Inside the steel base of a wet-lapping machine, water from a leaking hose joint can run down a vertical end wall towards the port through which all cables enter from the electrical cabinet. Design the part that keeps this water out of the port, which is 460 mm wide and 80 mm high and has a rubber edge strip that covers 6 mm of wall all round and stands 1.5 mm proud. Taking the port's centre as datum, the strip's upper edge lies at 46 mm and a cable rail crosses the wall from 123 mm upward; the part carries no load, is never moved, and is needed 25 times a year.

Water that clings to the wall has to be caught above the port, led out from the wall and dropped clear of the edge strip. A bent strip of 1.5 mm DC01 does this with one bend. It is laser-cut, welded to the steel wall and coated together with it.

An 18 mm leg lies flat on the wall for the weld. This runs unbroken along the leg's upper edge, because water would creep behind a leg that is only stitched on, and run on down the wall into the port. Below the leg the strip slopes outward at 45 degrees, 16 mm down and 16 mm out, so water runs to the lower edge and falls well outside the rubber, which stands out only 1.5 mm.

The length of 490 mm overlaps the 472 mm edge strip by 9 mm at each end, so water leaving the ends also misses it. The bend sits 67 mm above the port's centre. That puts the lower edge 5 mm above the rubber and the top of the leg at 85 mm, well under the cable rail.

The part in CadQuery (millimetres):

```python
"""Drip edge. Leads what runs down the end wall away from the cable port.

The origin is the bend's corner on the wall's face, 67 mm above the port's centre;
x runs along the wall, y up and z out from it.
"""

import math

import cadquery as cq

DRIP_EDGE = (490, 18, 16)
DRIP_EDGE_T = 1.5

length, leg, reach = DRIP_EDGE
tip = DRIP_EDGE_T * math.sqrt(0.5)
inner = DRIP_EDGE_T * math.tan(math.radians(22.5))

strip = (
    cq.Workplane("YZ")
    .polyline(
        [
            (-reach, reach),
            (0, 0),
            (leg, 0),
            (leg, DRIP_EDGE_T),
            (inner, DRIP_EDGE_T),
            (-reach + tip, reach + tip),
        ]
    )
    .close()
    .extrude(length / 2, both=True)
    # the bend, with an inside radius of one thickness
    .edges(cq.selectors.NearestToPointSelector((0, 0, 0)))
    .fillet(2 * DRIP_EDGE_T)
    .edges(cq.selectors.NearestToPointSelector((0, inner, DRIP_EDGE_T)))
    .fillet(DRIP_EDGE_T)
)

result = strip
```
